Each end of our containerized generator set has a pair of doors, and you design the beam over them. Heights count from the ground, depths from the container's end plane.

- The doorway is 2,332 mm wide between its posts. The door gaskets seal upward against the beam at 2,757 mm, from 55 to 85 mm deep.
- The roof sheet lies on the beam at 2,860 mm.
- A corner fitting fills each upper corner: 162 mm wide, 178 mm deep, underside at 2,778 mm. There are 2,114 mm between the two. Stay within their depth.
- Two lock keepers, 40 mm high, sit on the beam's front at 55 mm deep, with their middles at 2,792 mm.

Two people on the roof can put 2 kN on mid-span. The beam stands outdoors in rain. We need 240 a year.

This beam has to seal, carry the roof's edge and get past two corner fittings. I fold it from 4 mm S235, cut by laser; 240 a year need no tool of their own.

It is a channel 117 mm deep and 103 mm high, open upward. The underside of its web is the sealing face at 2,757 mm; the bend rounds off its first 9 mm. Its two legs end at 2,860 mm and carry the roof sheet, which closes the channel to a box. The front leg stands at 55 mm and gives the keepers a full seat.

Above 2,778 mm each end is cut back by 109 mm. The full section then butts against the fittings, while a tongue 21 mm high runs on beneath them to the posts. Without it the gaskets would meet a gap in both corners.

Under 2 kN the moment is 2,000 x 2,114 / 4 = 1.06 kN m. The open channel's 20,600 mm3 then sees 51 MPa, against a yield of 235.

CAD program (CadQuery, mm):

```python
"""Door header."""

import cadquery as cq

SIDES = (1, -1)
WIDTH = 2438
HEIGHT = 2896
CORNER_X, CORNER_Y, CORNER_Z = 162, 178, 118  # ISO 1161 corner fitting
SKIN = 1212  # outer face of the side walls
ROOF = 2860
DOOR_FACE = 55
DOORWAY_X = 1166
HEADER_Z = 2757
BEND = 1.25  # inside radius of a fold, in sheet thicknesses
SHEET = 4

depth = CORNER_Y - 6 - DOOR_FACE
height = ROOF - HEADER_Z
corner_start = WIDTH / 2 - CORNER_X

# A folded channel with its back down and its two legs reaching up to the roof
inside = (
    cq.Workplane("XY", origin=(0, DOOR_FACE + SHEET, HEADER_Z + SHEET))
    .box(2 * DOORWAY_X, depth - 2 * SHEET, height, centered=(True, False, False))
    .edges("|X and <Z")
    .fillet(BEND * SHEET)
)
header = (
    cq.Workplane("XY", origin=(0, DOOR_FACE, HEADER_Z))
    .box(2 * DOORWAY_X, depth, height, centered=(True, False, False))
    .edges("|X and <Z")
    .fillet((BEND + 1) * SHEET)
    .cut(inside)
)

# Room for the corner fittings
corners = (
    cq.Workplane("XY", origin=(0, 0, HEIGHT - CORNER_Z))
    .pushPoints([(s * (corner_start + SKIN) / 2, 0) for s in SIDES])
    .box(SKIN - corner_start, CORNER_Y, CORNER_Z, centered=(True, False, False))
)

result = header.cut(corners)
```
